Inner wall for a robot's left hip case; five a year. Datum: hip axis, x back, y up, z outward from the tubes' seat.
- Shell's inside: cord round (x,y,r) (0,0,62) (65,75,18) (49,134,32) (−16,140,26) (−89,61,71) (−106,42,53); up to z 5 its chin widens to (−120,6,45).
- Bearings: 52×7 at (0,0), 22×7 at (65,75), inner faces z −6; 22×7 at (−83,55), z −5.
- Motor plate, z 1–5: cord round (−55,136,7) (−56,119,8) (−48,58,10) (−5,111,31) (48.5,155,7), dented by (−12,190,46); M3 screws (−26,69) (−55,91).
- Tube flanges at (−70.5,131) (60,144); bolts 16 either side, at 19° and −44°, in 6 mm sleeves.
- Battery tray: 10 mm spigot (29,60), with an M4 bolt through it, 6 mm pegs (−58,39) (−12,45); scatter 0.4.
- Outer plate: z 50, M4 screws (−104.5,−10) (−65.5,−28).
- Falls: 1.9 kN from a flat 16.5 behind (−148,−30), 30° upward.
- Pass a 12 mm plug at (49,40); shield belts within 52 of the hip.
- Countershaft bearing's cap: M3 screw (−98.6,69.1). M6 nuts under the motor plate, tightened from inside: (−56,119) (−48,58). Post for a 2.5 mm cable tie: (54,31.3), tie at z 15.

Bearing bosses, posts and a shield on one plate suit powder printing in PA12, which needs no tool for five pieces; the bearing seats are bored afterwards, and the sleeves' holes reamed. The program draws both at finished size, so the print file must have them 0.6 smaller in diameter.

The plate is 4 mm thick and pocketed to 1.8 between the lines that join bearings, tubes and posts. The motor plate lies in a window, on two thin ears and two tabs, so that metal carries the motor.

The fall sets the front. A horn 5 mm thick stands behind the flat with 0.2 of play. Over its flat of 20 x 10 mm it sees 1,900 / 200 = 9.5 MPa, and ribs lead the force toward the countershaft's boss, to a post and to the hip's boss. The first rib ends 3 short of its boss, and there the 4 mm plate alone carries the force across.

Close round holes for all three tray pins would bind at 0.4 of scatter. The spigot's hole is round, at 10.4; the far peg gets a slot of 6.3 x 7.5 that points at it. A like slot at (−12,45) would free the middle peg lengthwise only: all three pins stand almost in line, and across that line the peg would have 0.33 of room, so at 0.4 it would still bind. Its hole is therefore a round 7.5, which leaves 0.75 all round the peg; the spigot and the far peg locate the tray.

A wall 1.6 thick at a radius of 54.5 keeps fingers and leads off the belts.

CAD program (CadQuery, mm):

```python
"""Inner wall left. Here z counts from the robot's middle: the tubes' seat, z 0 in the brief, is at 76."""

import math
import cadquery as cq

CENTRE = (0, 0)
PIVOT = (65, 75)
LEG_MID = 103
MOTOR, COUNTER = (-5, 111), (-83, 55)
OUTLINE = [(0, 0, 62), (*PIVOT, 18), (49, 134, 32), (-16, 140, 26), (-86, 66, 70), (-106, 42, 53)]
WALL_IN, WALL_OUT = 76, 80
PLATE_IN = 126
STEP_2_OUT = 136
WALL_BOSS = 2 * LEG_MID - STEP_2_OUT
BAND_SCREWS = [(74.5, 115), (32.5, 160), (-20, 158), (-42, 149.5), (-98.5, 129.5), (-136, 103)]
POST_SCREWS = [(-104.5, -10), (-65.5, -28)]
TRAY_BOLT, TRAY_SPIGOT = (29, 60), 10
TRAY_PEGS, PEG_SLOT_W, PEG_FLOAT, PEG_HOLE_D = [(-58, 39), (-12, 45)], 6.3, 0.6, 7.5  # a slot for the far peg, a wide hole for the middle one
CABLE_PORT, CABLE_PORT_D = (49, 40), 12.5  # passes an XT30 plug
NECK_R = 2.5
TIE_REACH = 10
TIE_W = 2.5
HIP_TIE = 91
HIP_TIE_WAY = -60
POST_D = 9
SLEEVE_HOLE = 6
DRIVE_IN, DRIVE_OUT, DRIVE_EAR, DRIVE_R, DRIVE_TOP = 77, 81, 7, 31, (-12, 190, -46)
DRIVE_TABS = [((-26, 69), (-18, 60)), ((-55, 91), (-72, 91))]
WALL_VENTS, WALL_VENT_R, WALL_VENT_W = [(-76, -40), (-14, 2)], 48, 6
GUARD_R, GUARD_ARC, GUARD_T, GUARD_RUN = 54.5, (-75, 42), 1.6, [(50, 84), (75, 101)]
BAND_ROWS = [(126, 0.5, (-86, 66, 70.5), (-106, 42, 53.5)), (106, 3, (-87, 64, 72), (-110, 27, 53)),
             (86, 3, (-89, 61, 73), (-116, 12, 51)), (66, 2.5, (-89, 61, 73), (-125, 0, 44)),
             (46, 2.5, (-89, 61, 73), (-130, -7, 40)), (26, 2.5, (-89, 61, 73), (-131, -9, 39))]
NOSE_WAY = 30
NOSE_BACK = 16.5
NOSE_PLAY = 0.2
HORN_SEAT, HORN_T, HORN_IN, HORN_OUT, HORN_RIB = (12, -8), 5, 65, 81, 3.5
TUBES = [((-70.5, 131), 19), ((60, 144), -44)]
LOW_TUBE = (-148, -30)
FLANGE_BOLTS = 16
FLANGE_R = 12
FLANGE_EAR = 5
CRANK_POSTS = [(-56, 119), (-48, 58)]
STUD_D = 6
CAP_LUG = 21
CAP_WAY = 138
B608 = (8, 22, 7)
B6808 = (40, 52, 7)
NYLON_PRESS = 0.08
COUNTER_IN, COUNTER_BOSS_D = 71, 30
INSERT_M3, INSERT_M4 = 4, 5


def polar(r, angle, at=CENTRE):
    return at[0] + r * math.cos(math.radians(angle)), at[1] + r * math.sin(math.radians(angle))


def heading(a, b):
    return math.degrees(math.atan2(b[1] - a[1], b[0] - a[0]))


def nose(along, across):
    """A place from the point (-148, -30), along and across the way of a blow."""
    return polar(across, NOSE_WAY + 90, polar(along, NOSE_WAY, LOW_TUBE))


TUBE_BOLTS = [polar(way * FLANGE_BOLTS, slant, at) for at, slant in TUBES for way in (1, -1)]
DRIVE_SLEEVES, DRIVE_SCREWS = TUBE_BOLTS[::3], [screw for screw, _ in DRIVE_TABS]
DRIVE = [(*DRIVE_SLEEVES[0], DRIVE_EAR), (*CRANK_POSTS[0], 8), (*CRANK_POSTS[1], 10), (*MOTOR, DRIVE_R), (*DRIVE_SLEEVES[1], DRIVE_EAR), DRIVE_TOP]
CAP_SCREW, TIE_POST = polar(CAP_LUG, CAP_WAY, COUNTER), polar(TIE_REACH, HIP_TIE_WAY, CABLE_PORT)


def cord(circles, grow=0.0):
    """For each circle (x, y, r) that a cord passes, anticlockwise: start, middle and end of its arc, and its radius; a negative r presses it in from outside."""
    ring = [((x, y), r + grow) for x, y, r in circles]
    normals = [heading(a, b) - math.degrees(math.acos((p - q) / math.dist(a, b))) for (a, p), (b, q) in zip(ring, ring[1:] + ring[:1])]
    return [[polar(r, before + part * ((after - before) % 360 - 360 * (r < 0)), at) for part in (0, 0.5, 1)] + [r] for (at, r), before, after in zip(ring, normals[-1:] + normals, normals)]


def wrap(circles, z=0.0, grow=0.0):
    """The outline that a cord takes round circles."""
    arcs = cord(circles, grow)
    outline = cq.Workplane("XY", origin=(0, 0, z)).moveTo(*arcs[0][0])
    for arc, following in zip(arcs, arcs[1:] + arcs[:1]):
        outline = outline.threePointArc(arc[1], arc[2]).lineTo(*following[0])
    return outline.close()


def loft(*outlines):
    return cq.Solid.makeLoft([outline.val() for outline in outlines], True)


def arc_slot(r, arc, width, z, at=CENTRE):
    """The outline of a round-ended slot along an arc."""
    start, end = arc
    middle = (start + end) / 2
    inner, outer = r - width / 2, r + width / 2
    return (
        cq.Workplane("XY", origin=(0, 0, z))
        .moveTo(*polar(outer, start, at))
        .threePointArc(polar(outer, middle, at), polar(outer, end, at))
        .threePointArc(polar(width / 2, end + 90, polar(r, end, at)), polar(inner, end, at))
        .threePointArc(polar(inner, middle, at), polar(inner, start, at))
        .threePointArc(polar(width / 2, start - 90, polar(r, start, at)), polar(outer, start, at))
        .close()
    )


def rods(places, d, z0, z1):
    """Round bosses, or holes, from z0 to z1."""
    return cq.Workplane("XY", origin=(0, 0, min(z0, z1))).pushPoints(places).circle(d / 2).extrude(abs(z1 - z0))


def lead_in(places, d, face, back, size=0.5):
    way = math.copysign(1, back - face)
    cone = cq.Solid.makeCone(d / 2 + size, d / 2, size, cq.Vector(0, 0, 0), cq.Vector(0, 0, way))
    return cq.Workplane("XY", origin=(0, 0, face)).pushPoints(places).eachpoint(lambda loc: cone.moved(loc), True)


def bearing_seat(place, bearing, face, back):
    """A seat with a lead-in, and a shoulder that only the outer ring touches."""
    way = math.copysign(1, back - face)
    return (
        rods([place], bearing[1] - 3.5, face, back)
        .union(rods([place], bearing[1] - NYLON_PRESS, face, face + way * bearing[2]))
        .union(lead_in([place], bearing[1] - NYLON_PRESS, face, back))
    )


def wall_outline(z=0.0, grow=0.0):
    x, y, r = BAND_ROWS[2][2]
    return wrap(OUTLINE[:4] + [(x, y, r - 2.4), OUTLINE[5]], z, grow - 0.6)


def make_inner_wall_left():
    run = [polar(GUARD_R, GUARD_ARC[1]), *GUARD_RUN]
    upper, lower = [nose(NOSE_BACK + NOSE_PLAY + HORN_T / 2, across) for across in HORN_SEAT]
    wall = wall_outline(WALL_IN).extrude(WALL_OUT - WALL_IN)

    # Shallow pockets between the load paths
    depth = 2.2
    pockets = wall_outline(WALL_OUT, -5).extrude(-depth)
    for a, b in ((CENTRE, COUNTER), (CENTRE, MOTOR), (CENTRE, PIVOT), (PIVOT, MOTOR), (PIVOT, TUBES[1][0]), (COUNTER, POST_SCREWS[0]), (COUNTER, BAND_SCREWS[-1]),
                 (TUBE_BOLTS[1], COUNTER), (CRANK_POSTS[1], COUNTER), (CRANK_POSTS[1], TRAY_PEGS[0]), (upper, COUNTER), (POST_SCREWS[0], CENTRE)):
        pockets = pockets.cut(wrap([(*a, 5), (*b, 5)], WALL_OUT).extrude(-depth))
    pockets = pockets.cut(wrap(DRIVE, WALL_OUT, 5).extrude(-depth))
    for places, r in (([CENTRE], 34), ([COUNTER, PIVOT] + [at for at, _ in TUBES], 19), (TUBE_BOLTS + POST_SCREWS + TRAY_PEGS + [TRAY_BOLT, CAP_SCREW], 9), ([CABLE_PORT, TRAY_PEGS[0]], 15)):
        pockets = pockets.cut(rods(places, 2 * r, WALL_OUT - depth, WALL_OUT))
    wall = wall.cut(pockets)

    # The horn that takes a fall from the flat before it, and its ribs toward the countershaft's boss, to a post and to the hip's boss
    horn = [(*upper, HORN_T / 2), (*lower, HORN_T / 2)]
    wall = (
        wall.union(wrap(horn + [(*POST_SCREWS[0], 9), (*polar(22, heading(upper, COUNTER), upper), 5)], WALL_IN).extrude(WALL_OUT - WALL_IN))
        .union(wrap(horn, WALL_BOSS).extrude(HORN_OUT - 1 - WALL_BOSS))
        .union(loft(wrap(horn, HORN_OUT - 1), wrap(horn, HORN_OUT, -0.7)))
    )
    for a, b in ((upper, polar(COUNTER_BOSS_D / 2 + 5, heading(COUNTER, upper), COUNTER)), (lower, POST_SCREWS[0]), (POST_SCREWS[0], polar(30, heading(CENTRE, POST_SCREWS[0])))):
        wall = wall.union(wrap([(*a, HORN_RIB / 2), (*b, HORN_RIB / 2)], HORN_IN).extrude(WALL_OUT - HORN_IN))
    wall = wall.union(rods(POST_SCREWS[:1], POST_D, HORN_IN, WALL_IN))

    # The guard keeps fingers and cables out of the belts
    guard_h = PLATE_IN - 0.5 - WALL_IN
    guard = arc_slot(GUARD_R, GUARD_ARC, GUARD_T, WALL_IN).extrude(guard_h)
    for a, b in zip(run, run[1:]):
        guard = guard.union(wrap([(*a, GUARD_T / 2 + 0.05), (*b, GUARD_T / 2)], WALL_IN).extrude(guard_h))
    wall = (
        wall.union(guard)
        .union(rods([CENTRE], 60, WALL_BOSS, WALL_IN))
        .union(rods([PIVOT], 30, WALL_BOSS, WALL_IN))
        .union(rods([COUNTER], COUNTER_BOSS_D, COUNTER_IN, WALL_IN))
        .union(rods(POST_SCREWS + [TRAY_BOLT], POST_D, WALL_OUT, PLATE_IN))
        .union(rods(TUBE_BOLTS[1:3], POST_D + 3, WALL_OUT, DRIVE_OUT))
        .union(rods([TRAY_BOLT], 14, WALL_OUT, WALL_IN + TRAY_SPIGOT + 3))
        .union(rods([TIE_POST], 2 * NECK_R, WALL_OUT, HIP_TIE + TIE_W + 1))
    )
    for z0, z1 in ((WALL_OUT, HIP_TIE - 0.5), (HIP_TIE + TIE_W + 0.5, HIP_TIE + TIE_W + 2.5)):
        wall = wall.union(rods([TIE_POST], 2 * NECK_R + 2, z0, z1))

    # The drive plate lies in a window, on its two ears and two tabs; vents pass the air that the rotor stirs
    wall = wall.cut(wrap(DRIVE, DRIVE_IN, 0.4).extrude(DRIVE_OUT - DRIVE_IN))
    window = wrap(DRIVE, WALL_IN, 0.4).extrude(WALL_OUT - WALL_IN)
    window = window.cut(rods([at for at, _ in TUBES], 2 * (FLANGE_BOLTS + FLANGE_EAR + 3), WALL_IN, WALL_OUT))
    wall = wall.cut(window)
    for arc in WALL_VENTS:
        wall = wall.cut(arc_slot(WALL_VENT_R, arc, WALL_VENT_W, WALL_IN, MOTOR).extrude(WALL_OUT - WALL_IN))
    for screw, root in DRIVE_TABS:
        wall = wall.union(wrap([(*screw, 4.5), (*root, 7)], DRIVE_IN).extrude(-4))
    wall = wall.cut(rods(DRIVE_SCREWS, 3.6, WALL_BOSS, DRIVE_IN))

    # A low rim takes each tube's flange
    for at, slant in TUBES:
        flange = flange_outline(at, slant)
        wall = wall.union(wrap(flange, WALL_IN, 1.7).extrude(-2))
        wall = wall.cut(loft(wrap(flange, WALL_IN, 0.2), wrap(flange, WALL_IN - 2, 0.7)))
    wall = (
        wall.cut(rods(CRANK_POSTS, 2 * STUD_D + 5, WALL_BOSS, DRIVE_IN))
        .cut(bearing_seat(CENTRE, B6808, WALL_BOSS, WALL_OUT))
        .cut(bearing_seat(PIVOT, B608, WALL_BOSS, WALL_OUT))
        .cut(bearing_seat(COUNTER, B608, COUNTER_IN, WALL_OUT))
        .cut(rods(TUBE_BOLTS, SLEEVE_HOLE, WALL_IN, DRIVE_OUT))
        .cut(rods([TRAY_BOLT], 4.5, WALL_IN, PLATE_IN))
        .cut(rods(POST_SCREWS, INSERT_M4, PLATE_IN - 10, PLATE_IN))
        .cut(rods([CAP_SCREW], INSERT_M3, WALL_IN, WALL_OUT))
    )

    # The far peg's slot points at the spigot; the middle peg stands free in its hole
    peg = TRAY_PEGS[0]
    slot = [(*polar(way * PEG_FLOAT, heading(peg, TRAY_BOLT), peg), PEG_SLOT_W / 2) for way in (-1, 1)]
    wall = (
        wall.cut(wrap(slot, WALL_IN).extrude(WALL_OUT - WALL_IN))
        .cut(loft(wrap(slot, WALL_IN, 0.5), wrap(slot, WALL_IN + 0.5)))
        .cut(rods(TRAY_PEGS[1:], PEG_HOLE_D, WALL_IN, WALL_OUT))
        .cut(rods([TRAY_BOLT], 10.4, WALL_IN, WALL_IN + TRAY_SPIGOT))
        .cut(rods([CABLE_PORT], CABLE_PORT_D, WALL_IN, WALL_OUT))
    )
    for places, d in (([TRAY_BOLT], 10.4), (TRAY_PEGS[1:], PEG_HOLE_D), ([CABLE_PORT], CABLE_PORT_D)):
        wall = wall.cut(lead_in(places, d, WALL_IN, WALL_OUT))
    wall = wall.cut(lead_in([CABLE_PORT], CABLE_PORT_D, WALL_OUT, WALL_IN, 0.2))
    return wall.cut(lead_in(TUBE_BOLTS[1:3], SLEEVE_HOLE, DRIVE_OUT, WALL_IN, 0.4))


def flange_outline(at=CENTRE, slant=0):
    return [circle for way in (1, -1) for circle in ((*at, FLANGE_R), (*polar(way * FLANGE_BOLTS, slant, at), FLANGE_EAR))]


result = make_inner_wall_left()
```
